This is the rear lower cover of a spraying drone's nose. It keeps spray and the daily hose off the leads under the front crossbeam, and must come off alone for service, with the tank out but the legs on. It carries no load but its own weight and the water jet.

Measure from the crossbeam's underside, at the arm pivots' line on the centre plane.

- Four M4 threads face down at x ±120, 13 mm behind the line and 19 mm ahead.
- The front belly cover ends 35 mm ahead of the line.
- The upper cover's rim is about 216 mm out and 94 mm up at 60 mm behind the line, and climbs rearward.
- The crossbeam is 84 mm high and runs out through both flanks; its forked ends reach from 55 mm ahead of the line to 30 mm behind.
- The arms turn in the forks at x ±237, 42 mm up, and fold back to 11 degrees outward of straight aft. Their roots are about 60 mm thick as far as 76 mm from the pivot.
- Leg mounts, 46 x 52 mm, sit at x ±196.5 on the line.
- The legs, 28 mm tubes, drop from the mounts and bend forward about 78 mm down. A 25 mm crossbar joins them 23 mm ahead of the line, its top 151 mm down.
- Two box beams run out to the rear; at 141 mm behind the line their undersides are 34 mm up.
- Leads for the belly leave through a 22 mm grommet at x 36, 14 mm ahead.

One per aircraft, 1,000 a year, in full sun.

A shell with deep screw wells, repeated 1,000 times a year, suits injection moulding. ASA stands up to sun, and a 2.5 mm wall is enough for a cover that carries nothing.

It is an open tray that draws straight down. Four columns rise from its floor to the crossbeam. Each screw sinks into its column and clamps only 2.5 mm of plastic at the top, so short screws do. The front two stand right over the crossbar: their wells are 90 mm deep, and only 61 mm lie between floor and bar, too little for a screwdriver. They take a 2.5 mm angle key with an arm of about 110 mm, put in aslant from behind the bar.

Both flanks are cut open round the crossbeam's ends, the roots of the folded arms and the leg mounts, so the cover can be worked off past the legs. The rear wall stops below the box beams. The front edge leans by 1 degree and meets the belly cover with a narrow gap.

The columns' feet have a 1.2 mm radius, and the bends between the shell's faces 4.5 mm inside. A small flat pad under the floor takes the sprue, and the grommet's hole is drilled afterwards, square to the sloping floor.

The part in build123d (millimetres):

```python
"""Nose keel, the rear lower cover. The nose points to -y and z is up; the brief's datum lies at (0, -413, -150)."""

import math
from collections import namedtuple
from functools import cache
from build123d import *

FRONT_PIVOT = (237, -413, -108)
REAR_PIVOT = (220, 308, 92)
BEAM_H = 84
BEAM_BACK = -30
SIDE_H = 80
COVER_WALL, COVER_R = 2.5, 7
BAY_R, COVER_ROOT = 2.5, 1.2  # corners of the battery's bay, and inside corners of the covers
NOSE_RIM = [(146, -556, -176), (157, -549, -176), (238, -490, -104), (200, -250, -22)]
NOSE_ROOF = [(145, -554, -141), (155, -547, -141), (233, -487, -84), (198, -252, -6), (92, -500, -72), (112, -410, -6), (168, -372, -4), (150, -300, 26), (146, -256, 26)]
NOSE_KEEL = [(143, -554, -208), (154, -547, -208), (228, -486, -168), (196, -253, -116), (128, -478, -248), (150, -410, -236), (140, -256, -150)]
NOSE_CHIN = [(84, -548, -200), (84, -450, -200), (42, -542, -258), (42, -474, -258)]
NOSE_CREST = [(40, -545, -140), (104, -440, -60), (104, -290, -10), (30, -530, -106), (78, -470, -36), (92, -400, 4), (92, -306, 31)]
TAIL_RIM = [(186, 205, 108), (189, 366, 108), (120, 420, 108)]
TAIL_ROOF = [(185, 206, 132), (188, 365, 132), (119, 418, 132), (164, 214, 196), (168, 340, 194), (108, 396, 168)]
TAIL_KEEL = [(185, 206, 84), (188, 365, 84), (119, 418, 84), (178, 216, 30), (172, 358, 30), (104, 398, 30)]
NOSE_WELLS = [(120, -400), (120, -432)]
CHIN_WELLS = (88, -536)
BELLY_WELLS = (88, -472)
BELLY_SEAM, SPRUE_PAD = (-448, -243), (-441, 10)  # belly and keel part here, so that each comes off past the legs
TAIL_WELLS, TAIL_BELLY_WELLS, RTK_AT, RTK_D, BELLY_HOLE = (88, 326), (120, 318), (146, 316, 208), 28, (36, -239)
RADAR = (204, 52)
RADAR_Y = (-558, -521)
NOSE_BRACKET_PATH = [(-418, -151.5), (-519.5, -151.5), (-519.5, -205.5), (-544, -205.5)]
NOSE_BRACKET_T = 3
BATTERY = (224, 130, 280)
BATTERY_Y = 202
SOCKET = (96, 36, 28)
SOCKET_Y = 301
BATTERY_RIB = (6, 5, 76)


def cos(degrees):
    return math.cos(math.radians(degrees))


def tan(degrees):
    return math.tan(math.radians(degrees))


def both(points):
    """The points and their mirror images, with the first coordinate negated."""
    return [(side * p[0], *p[1:]) for p in points for side in (1, -1)]


def facing(point, way, across=None):
    """A place whose z points along way."""
    return Location(Plane(point, x_dir=across, z_dir=way))


def outline(points, radius=0, on=Plane.XY):
    """A polygon on a plane, its corners rounded."""
    with BuildSketch() as sketch:
        turn = sum(a[0] * b[1] - b[0] * a[1] for a, b in zip(points, [*points[1:], points[0]]))
        Polygon(*(points if turn > 0 else points[::-1]), align=None)
        if radius:
            fillet(sketch.vertices(), radius)
    return on * sketch.sketch.face()


def turned(profile, at=Location()):
    """A solid of revolution about z through (radius, z) points."""
    return at * Solid.revolve(outline(profile, on=Plane.XZ), 360, Axis.Z)


def rod(start, end, d, end_d=None):
    start, end = Vector(start), Vector(end)
    plane = Plane(start, z_dir=end - start)
    if end_d:
        return Solid.make_cone(d / 2, end_d / 2, (end - start).length, plane)
    return Solid.make_cylinder(d / 2, (end - start).length, plane)


def faceted(points, radius, inset=0, side=0):
    """The convex body through the mirrored points, with rounded edges. inset: the room inside a wall of that thickness.
    side: 1 or -1 keeps only the facets that look up or down, and lets them run on past the rim."""
    with BuildPart() as hull:
        ConvexPolyhedron(both(points))
    box = hull.part.bounding_box()
    core = Solid.make_box(*(box.size + Vector(80, 80, 80)), Plane(box.min - Vector(40, 40, 40)))
    for face in hull.faces():
        normal = face.normal_at()
        if normal.Z * side >= 0:
            core = core.split(Plane(face.center() - normal * radius, z_dir=normal), Keep.BOTTOM)
    return core.offset_3d(None, radius - inset, kind=Kind.ARC)


def tapered(points, radius, height, draft=1.0, on=Plane.XY):
    """A prism on a rounded polygon that narrows by its draft as it rises; a negative height goes down."""
    with BuildPart() as prism:
        extrude(outline(points, radius, on), abs(height), dir=on.z_dir * math.copysign(1, height), taper=draft)
    return prism.part


def inside_corners(solid):
    """The edges at which two faces meet in a notch."""
    normals = {}
    for face in solid.faces():
        for edge in face.edges():
            normals.setdefault(edge, []).append(face.normal_at(edge @ 0.5))
    return ShapeList(edge for edge, (a, *_, b) in ((e, n) for e, n in normals.items() if len(n) > 1) if a.dot(b) < 0.9 and solid.is_inside(edge @ 0.5 + (a - b).normalized() * 0.05))


def oblong(x, y):
    return [(x[0], y[0]), (x[1], y[0]), (x[1], y[1]), (x[0], y[1])]


Bore = namedtuple("Bore", "at along d depth kind blind")
G_EIGHTH, G_QUARTER = 9.73, 13.16  # pipe threads G1/8 and G1/4, ISO 228
PITCH = {3: 0.5, 4: 0.7, 5: 0.8, 6: 1, 8: 1.25, G_EIGHTH: 0.907, G_QUARTER: 1.337}
TAP_DRILL = {3: 2.5, 4: 3.3, 5: 4.2, 6: 5, 8: 6.8, G_EIGHTH: 8.8, G_QUARTER: 11.8}


def drilled_depth(hole):
    return hole.depth + (3 * PITCH[hole.d] if hole.kind == "tap" and hole.blind else 0)


def drill(holes):
    """Cuts the holes in the piece that is being built."""
    tools = []
    for hole in holes:
        r, deep = hole.d / 2, drilled_depth(hole)
        core = TAP_DRILL[hole.d] / 2 if hole.kind == "tap" else r
        step = [(core, hole.depth), (core, deep)] if deep > hole.depth else []
        tools.append(turned([(0, -0.5), (r, -0.5), (r, hole.depth), *step, (0, deep + core * 0.6 * hole.blind)], facing(hole.at, hole.along)))
    for kind in dict.fromkeys(hole.kind for hole in holes):
        add([tool for tool, hole in zip(tools, holes) if hole.kind == kind], mode=Mode.SUBTRACT)


FLANGE = BEAM_H / 2
FRONT_WEB, REAR_WEB = FRONT_PIVOT[1] - BEAM_BACK, REAR_PIVOT[1] + BEAM_BACK
SIDE_SLOPE = math.degrees(math.atan2(REAR_PIVOT[2] - FRONT_PIVOT[2], REAR_WEB - FRONT_WEB))


def side_z(y):
    """Height of a side beam's centre line in the airframe."""
    return FRONT_PIVOT[2] + (y - FRONT_WEB) * tan(SIDE_SLOPE)


def below_rim(rim):
    """All that lies under the parting of a pair of covers."""
    line = [(y, z) for x, y, z in rim[1:]] if rim[0][2] != rim[-1][2] else [rim[-1][1:]]
    points = [(rim[0][1] - 60, rim[0][2]), *line[:-1], (line[-1][0] - 6, line[-1][1]), (line[-1][0] + 60, line[-1][1]), (line[-1][0] + 60, -400), (rim[0][1] - 60, -400)]
    return Solid.extrude(outline(points, on=Plane.YZ.offset(-320)), (640, 0, 0))


@cache
def nose_form(side, inset=0):
    """The cover with its raised crest, or the belly with the chin round the camera."""
    main, swell = (NOSE_ROOF, NOSE_CREST) if side > 0 else (NOSE_KEEL, NOSE_CHIN)
    return faceted(NOSE_RIM + main, COVER_R, inset, side) + faceted(swell, COVER_R, inset)


@cache
def tail_form(side, inset=0):
    """The cover with its two antenna towers and the bay for the battery, or the belly."""
    if side < 0:
        return faceted(TAIL_RIM + TAIL_KEEL, COVER_R, inset, side)
    with BuildPart() as form:
        add(faceted(TAIL_RIM + TAIL_ROOF, COVER_R, inset, side))
        add([rod((x, y, z - 40), (x, y, z - inset), 46 - 2 * inset, RTK_D + 5 - 2 * inset) for x, y, z in both([RTK_AT])])
        wide, narrow, deep, deeper = BATTERY[0] / 2 + BATTERY_RIB[0] + 2 + inset, SOCKET[0] / 2 + 14 + inset, BATTERY_Y + BATTERY[1] / 2 + 2 + inset, SOCKET_Y + SOCKET[1] / 2 + 3 + inset
        bay = [(wide, 150), (wide, deep), (narrow, deep), (narrow, deeper)]
        pit = Solid.make_loft([outline([(s * (x + more), y + more) for s in (1, -1) for x, y in bay[::s]], on=Plane.XY.offset(z)).outer_wire() for z, more in ((60, 0), (260, 200 * tan(1)))], ruled=True)
        add(pit.fillet(BAY_R, [edge for edge in pit.edges() if edge.bounding_box().size.Z > 100]), mode=Mode.SUBTRACT)
    return form.part


FRONT_UNDER, REAR_UNDER, REAR_OVER = FRONT_PIVOT[2] - FLANGE, REAR_PIVOT[2] - FLANGE, REAR_PIVOT[2] + FLANGE
BRACKET_UNDER, CHIN_SEAT = (NOSE_BRACKET_PATH[k][1] - NOSE_BRACKET_T / 2 for k in (0, -1))
WELLS = {"Nose belly": both([(*CHIN_WELLS, CHIN_SEAT, -1), (*BELLY_WELLS, BRACKET_UNDER, -1)]), "Nose keel": both([(*p, FRONT_UNDER, -1) for p in NOSE_WELLS]),
         "Tail cover": both([(*TAIL_WELLS, REAR_OVER, 1)]), "Tail belly": both([(*TAIL_BELLY_WELLS, REAR_UNDER, -1)]), "Nose cover": []}


def well(x, y, seat, way):
    """A column from a cover to its seat on the frame, and the screw's well in it; way: 1 if the cover lies above."""
    at, r = facing((x, y, seat), (0, 0, way)), 1.7 if seat in (BRACKET_UNDER, CHIN_SEAT) else 2.2
    return turned([(0, 0), (6.6, 0), (9, 140), (0, 140)], at), turned([(0, -1), (r, -1), (r + 0.1, COVER_WALL), (4.5, COVER_WALL), (6.9, 140), (0, 140)], at)


def past_seam(way):
    """All that lies behind the belly's seam, or with -1 before it."""
    y, low = BELLY_SEAM
    points = [(y - way * (0.2 + (z - low) * tan(1)), z) for z in (-320, 30)] + [(y + way * 300, z) for z in (30, -320)]
    return Solid.extrude(outline(points, on=Plane.YZ.offset(-300)), (600, 0, 0))


def radar_window():
    with BuildPart() as window:
        with BuildSketch(Plane.XZ.offset(-RADAR_Y[0] + 8)):
            with Locations((0, NOSE_RIM[0][2])):
                SlotOverall(RADAR[0] + 1, RADAR[1] + 1)
        extrude(amount=-17)
    return window.part


def cover_notches(name):
    """Openings that reach the rim of a cover."""
    up = lambda x, y, z, height: tapered(oblong(x, y), 3, height, 3, Plane.XY.offset(z))
    if name == "Nose cover":
        return [up((s * 190, s * 270), (-480, -366), -130, 68) for s in (1, -1)]
    if name == "Nose belly":
        return [up((s * 172, s * 270), (-480, -358), -40, -113) for s in (1, -1)]
    if name == "Nose keel":
        forks = [up((s * 172, s * 270), (-480, -358), -40, -113) + up((s * 172, s * 270), (-470, -378), -140, -130) for s in (1, -1)]
        return [*forks, tapered(oblong((-240, 240), (-272, -220)), 0, -119, 3)]
    columns = [well(*w)[0] for w in WELLS[name]]
    if name == "Tail cover":
        over_beams = [(y, side_z(y) + (SIDE_H / 2 + 2) / cos(SIDE_SLOPE)) for y in (REAR_WEB, 190)] + [(190, 100), (REAR_WEB, 100)]
        return [up((-230, 230), (REAR_WEB - 4, 356), 100, REAR_OVER + 4 - 100) + Solid.extrude(outline(over_beams, on=Plane.YZ.offset(-220)), (440, 0, 0)) - columns]
    mounts = [up((s * 158, s * 230), (250, 340), 60, -50) for s in (1, -1)]
    return [up((-230, 230), (150, 358), 120, REAR_UNDER - 2 - 120) + up((-230, 230), (150, 280), 120, -110) + mounts - columns]


def cover_ends(name):
    """What lies past the steep edges of the nose's shells."""
    return {"Nose cover": [radar_window()], "Nose belly": [radar_window(), past_seam(1)], "Nose keel": [past_seam(-1)]}.get(name, [])


def cover_windows(name):
    """Openings along the pull."""
    if name == "Nose belly":
        return [tapered(oblong((-33, 33), (-549, -509)), 4, -70, -1, Plane.XY.offset(-203))]
    return [rod((x, y, z - 5), (x, y, z + 1), 12.2) for x, y, z in both([RTK_AT]) if name == "Tail cover"]


def cover_shape(name):
    form, rim = (nose_form, NOSE_RIM) if name.startswith("Nose") else (tail_form, TAIL_RIM)
    return form, rim, 1 if name.endswith("cover") else -1


@cache
def cover_moulding(name):
    form, rim, side = cover_shape(name)
    wells = [well(*w) for w in WELLS[name]]
    with BuildPart() as cover:
        add(form(side))
        add(below_rim(rim), mode=Mode.SUBTRACT if side > 0 else Mode.INTERSECT)
        add(form(side, COVER_WALL).cut(*(column for column, _ in wells)) if wells else form(side, COVER_WALL), mode=Mode.SUBTRACT)
        fillet(inside_corners(cover.part), COVER_ROOT)
        if name == "Nose keel":
            add(rod((0, SPRUE_PAD[0], BELLY_SEAM[1] + 3), (0, SPRUE_PAD[0], BELLY_SEAM[1]), SPRUE_PAD[1], SPRUE_PAD[1] - 0.4))
        for opening in cover_notches(name) + cover_ends(name) + cover_windows(name) + [hole for _, hole in wells]:
            add(opening, mode=Mode.SUBTRACT)
    return cover.part


def on_facet(low, high, x, z, inward):
    """The point at x and z of a facet through two points of the side view, and the way into it."""
    slope = (high[1] - low[1]) / (high[2] - low[2])
    return Vector(x, low[1] + slope * (z - low[2]), z), Vector(0, 1, -slope).normalized() * inward


BELLY_HOLES = [Bore(*on_facet(NOSE_KEEL[4], NOSE_KEEL[5], *BELLY_HOLE, -1), 22, COVER_WALL + 0.5, "drill", False)]

with BuildPart() as keel:
    add(cover_moulding("Nose keel"))
    drill(BELLY_HOLES)

result = keel.part
```
